Please design the closing half of a wiring clamp for a robot arm. It is drawn down on the laid wiring, and a sheet cover is later screwed onto its back.

All sizes are from the wiring's axis, which lies in the plane where the halves meet:

- The mating half is 68 mm wide and 15 long. It has M4 threads at 18 mm either side, 10 mm deep.
- The cover's inner face lies 23.5 mm above. Its two 5.5 mm holes are 27 mm either side.
- Between the halves lies a rubber insert with a 5.5 mm wall, 27 mm across with its cloth wrap. It wants about 18% squeeze.

The clamp must hold with the cover off. It resists only the tug of a flexing cable loop, in a dusty place. Four go into each of 1,000 robots a year.

Two jobs meet in this block: clamping, and giving the cover something to be screwed to. They need separate screws, since the wiring must stay held when the cover comes off.

I mill it from 6061 bar to the mating half's 68 x 15 mm, and 23.5 mm high, so its back touches the cover. A half-round of 25 mm diameter squeezes the rubber by 1 mm in 5.5, which is 18%.

The M4 clamp screws stand in counterbores 11.5 mm deep. Their heads are well below the cover, and a 20 mm screw reaches 8 mm into the other half. The cover's M5 threads lie outside them, 10 mm deep, with 2.5 mm of metal left between thread and counterbore. Above the wiring the block is 11 mm thick.

The part in FreeCAD (millimetres):

```python
"""Saddle pad, drawn upside down: the wiring's axis is x, and the back that meets the cover is at z = -23.5."""

import FreeCAD as App
import Part
from FreeCAD import Vector

X, Z = Vector(1, 0, 0), Vector(0, 0, 1)
PITCH = {3: 0.5, 4: 0.7, 5: 0.8, 6: 1, 8: 1.25, 10: 1.5, 12: 1.75, 16: 2}  # ISO 261, coarse
CLEAR = {3: 3.4, 4: 4.5, 5: 5.5, 6: 6.6, 8: 9, 10: 11, 16: 18}  # clearance holes, ISO 273 medium up to M10
SINK = {3: 6, 4: 8, 5: 9.5, 6: 11, 8: 14, 10: 17.5, 16: 31}  # counterbores and spot faces


def spots(face, points):
    return [Vector(x, y, face) for x, y in points]


def grid(us, vs):
    return [(u, v) for u in us for v in vs]


def thread(face, points, m, depth):
    core = drilled_d(m) / 2
    tools = []
    for spot in spots(face, points):
        major = Part.makeCylinder(m / 2, depth, spot, Z)
        drill = Part.makeCylinder(core, drilled_depth(m, depth), spot, Z)
        tools.append(major.fuse(drill))
    return tools


def hole(face, points, d, depth):
    return [Part.makeCylinder(d / 2, depth, spot, Z) for spot in spots(face, points)]


def sink(face, points, d, clear):
    """A counterbore or spot face whose floor lies in face."""
    return [Part.makeCylinder(d / 2, clear, spot, -Z) for spot in spots(face, points)]


CLAMP_BORE = 25
SADDLE_W = 68
SADDLE_T = 15
SADDLE_PAD = 23.5
SADDLE_SCREWS, CLAMP_SCREWS = grid([0], (-27, 27)), grid([0], (-18, 18))


def drilled_depth(m, depth):
    """How deep the drill goes at its full diameter."""
    return depth + 3 * PITCH[m]


def drilled_d(m):
    return round(m - PITCH[m] + 0.001, 1)


PAD_HEADS = -12
SADDLE_PAD_CUTS = {
    "screw counterbores": sink(PAD_HEADS, CLAMP_SCREWS, SINK[4], SADDLE_PAD + PAD_HEADS),
    "screw holes": hole(PAD_HEADS, CLAMP_SCREWS, CLEAR[4], 12.5),
    "cover threads": thread(-SADDLE_PAD, SADDLE_SCREWS, 5, 10),
}

half = Part.makeBox(SADDLE_T, SADDLE_W, SADDLE_PAD, Vector(-SADDLE_T / 2, -SADDLE_W / 2, -SADDLE_PAD))
half = half.cut(Part.makeCylinder(CLAMP_BORE / 2, 2 * SADDLE_T, Vector(-SADDLE_T, 0, 0), X))
for tools in SADDLE_PAD_CUTS.values():
    half = half.cut(tools)

result = half.removeSplitter()
Part.show(result)
```
